Electrics shelf for a mobile robot, 20 a year; it carries 2.5 kg over door sills.

Datum: box centre, on top of two bearers at x ±163; y points rearward. Corner posts begin at x and y ±173.

- Bearer screws, 4.2 tapping: (±163, ±150).
- M4 units: x 72/148, y −147/67; x −146/−104, y −137/61; x 54/148, y 115; (30, 130); x −134/−92, y 122.
- M3 circuit boards: x −72/−12/48, y −35/55; x −48/28, y −132/−78.
- M4 studs: (−40, −152), (−132, 24), (25, 158).
- 20 mm grommet holes: (±56 − 10, −81), (135, 156).

The front sheet, at y −193, has an air opening centred 94 mm up: an 84 mm circle with narrow spikes out to 69 mm radius, which end in round knobs 12 and 13 mm wide. Air must pass, but no 12 mm finger. A contactor stands upright behind it: M4 at x 80/140, 125 mm up.

Once fitted, the underside can't be reached.

Shelf and finger guard can be one piece: 2 mm aluminium 5052, laser cut, with the front folded up. The floor is 344 mm wide from y −170 to 172, just inside the posts. Ahead of that, floor and guard are 320 mm wide and reach forward between the front posts, with 13 mm on each side to clear the welds.

The air opening spans 25 to 163 mm in height, so the guard rises to 170 mm. Two slots of 160 x 8 mm let air through and stop a 12 mm finger. The guard also carries the contactor.

The guard stands at y −185, which leaves a gap of 8 mm behind the front sheet, too narrow for a finger. At y −170, behind the posts, it would leave 23 mm, and a finger put through the 84 mm circle could reach up this gap and over the guard's top, 34 mm higher.

Because nobody can hold a nut underneath, every M4 unit gets a self-clinching nut in a 5.4 mm hole, and the boards stand on clinched M3 standoffs in 4.2 mm holes. The three studs are pressed into 4 mm holes. 5052 is soft enough for all of these to bite.

At the bearers I use 5 x 9 mm slots, long across the box, since a welded frame won't hold its bearers exactly 326 mm apart.

CAD program (CadQuery, mm):

```python
"""Shelf. Carries the electrics; its upturned front is the finger guard behind the air inlet."""

import cadquery as cq

SIDES = (-1, 1)
SCREW_HOLE, SCREW_SLOT = 5, 9  # in sheets that lie on the welded frame, for tapping screws
CLINCH_HOLE = {4: 5.4, 6: 8.7}  # self-clinching nuts
STANDOFF_HOLE = {3: 4.2, 4: 7.1, 6: 8.7}
STUD_HOLE = 4
GROMMET = (20, 15, 25)
TUBE = 20
FRAME = 386
HALF = FRAME / 2
RAIL = HALF - TUBE / 2  # centre line of the outer rails
SHELF_Z = 345
BEARER_X = RAIL - TUBE
SCREW_Y = 150  # shelf screws
GRILLE_W, GRILLE_SLOT, GRILLE_PITCH = 160, 8, 12  # two air slots in the guard, too narrow for a finger
GUARD_GRILLE_Z = 433
CHECK_X = 25
CHECK_Y = 158
SHELF_T, SHELF_W, SHELF_FRONT, SHELF_REAR, GUARD_H = 2, 344, -185, 172, 170  # the guard is too close to the front sheet for a finger
GUARD_W, STEP_Y = 320, -170  # ahead of STEP_Y, floor and guard stand between the front posts
RISER, MOTOR_RISER = (135, 156), 56  # grommets for the battery's leads, and on each side of the driver
INVERTER_AT = (110, -40)
INVERTER_HOLES = (76, 214)
CONTACTOR_Z = 470
CONTACTOR_HOLES = 60
BALLAST_ATS = ((-146, -38), (-104, -38))
BALLAST_HOLES = 198
BLOCK_AT = (101, 115)
BLOCK_HOLES = 94
RELAY_AT = (30, 108)
RELAY_HOLE = 22
DRIVER_AT = (-10, -105)
DRIVER_HOLES = (76, 54)
DRIVER_ROW = 24
BOARD_AT = (-12, 10)
BOARD_HOLES = (120, 90)
SOCKET_BRACKET_AT = (-113, 100)
SOCKET_BRACKET_HOLE = 22
LAMP_SOCKET_PITCH = 42
SHELF_EARTH = (-40, -152)
UNDER_EARTH = (-132, 24)


def grid(centre, pitch):
    return [(centre[0] + i * pitch[0] / 2, centre[1] + j * pitch[1] / 2) for i in SIDES for j in SIDES]


def pair(centre, dx, dy):
    return [(centre[0] + s * dx / 2, centre[1] + s * dy / 2) for s in SIDES]


MOTOR_RISERS = pair((DRIVER_AT[0], DRIVER_AT[1] + DRIVER_ROW), 2 * MOTOR_RISER, 0)
SHELF_GROMMETS = [*MOTOR_RISERS, RISER]
SHELF_SCREWS = grid((0, 0), (2 * BEARER_X, 2 * SCREW_Y))
SHELF_NUTS = [*grid(INVERTER_AT, INVERTER_HOLES), *(p for c in BALLAST_ATS for p in pair(c, 0, BALLAST_HOLES)), *pair(BLOCK_AT, BLOCK_HOLES, 0), (RELAY_AT[0], RELAY_AT[1] + RELAY_HOLE),
              *pair((SOCKET_BRACKET_AT[0], SOCKET_BRACKET_AT[1] + SOCKET_BRACKET_HOLE), LAMP_SOCKET_PITCH, 0)]
GUARD_NUTS = pair((INVERTER_AT[0], CONTACTOR_Z), CONTACTOR_HOLES, 0)
BOARD_SCREWS = [*grid((0, 0), BOARD_HOLES), *pair((0, 0), 0, BOARD_HOLES[1])]
SHELF_STANDOFFS = [*((BOARD_AT[0] + x, BOARD_AT[1] + y) for x, y in BOARD_SCREWS), *grid(DRIVER_AT, DRIVER_HOLES)]


def angle(plane, foot, height, t, r):
    """The section of a bent L, its outside corner at the origin."""
    return (
        plane.moveTo(foot, 0)
        .lineTo(r + t, 0)
        .tangentArcPoint((0, r + t), relative=False)
        .lineTo(0, height)
        .lineTo(t, height)
        .lineTo(t, r + t)
        .tangentArcPoint((r + t, t), relative=False)
        .lineTo(foot, t)
        .close()
    )


shelf = angle(
    cq.Workplane("YZ", origin=(0, SHELF_FRONT, 0)), SHELF_REAR - SHELF_FRONT, GUARD_H, SHELF_T, SHELF_T
).extrude(SHELF_W / 2, both=True)

# room for the front posts and their welds
shelf = shelf.cut(
    cq.Workplane("XY")
    .pushPoints(pair((0, SHELF_FRONT), SHELF_W, 0))
    .box(SHELF_W - GUARD_W, 2 * (STEP_Y - SHELF_FRONT), 2 * GUARD_H)
)

shelf = (
    shelf.copyWorkplane(cq.Workplane("XY"))
    .pushPoints(SHELF_SCREWS).slot2D(SCREW_SLOT, SCREW_HOLE).cutBlind(SHELF_T)
    .pushPoints(SHELF_NUTS).circle(CLINCH_HOLE[4] / 2).cutBlind(SHELF_T)
    .pushPoints(SHELF_STANDOFFS).circle(STANDOFF_HOLE[3] / 2).cutBlind(SHELF_T)
    .pushPoints(SHELF_GROMMETS).circle(GROMMET[0] / 2).cutBlind(SHELF_T)
    .pushPoints([SHELF_EARTH, UNDER_EARTH, (CHECK_X, CHECK_Y)]).circle(STUD_HOLE / 2).cutBlind(SHELF_T)
)

shelf = (
    shelf.copyWorkplane(cq.Workplane("XZ"))
    .pushPoints(pair((0, GUARD_GRILLE_Z - SHELF_Z), 0, GRILLE_PITCH))
    .slot2D(GRILLE_W, GRILLE_SLOT)
    .cutBlind(-SHELF_FRONT)
    .pushPoints([(x, z - SHELF_Z) for x, z in GUARD_NUTS])
    .circle(CLINCH_HOLE[4] / 2)
    .cutBlind(-SHELF_FRONT)
)

result = shelf
```
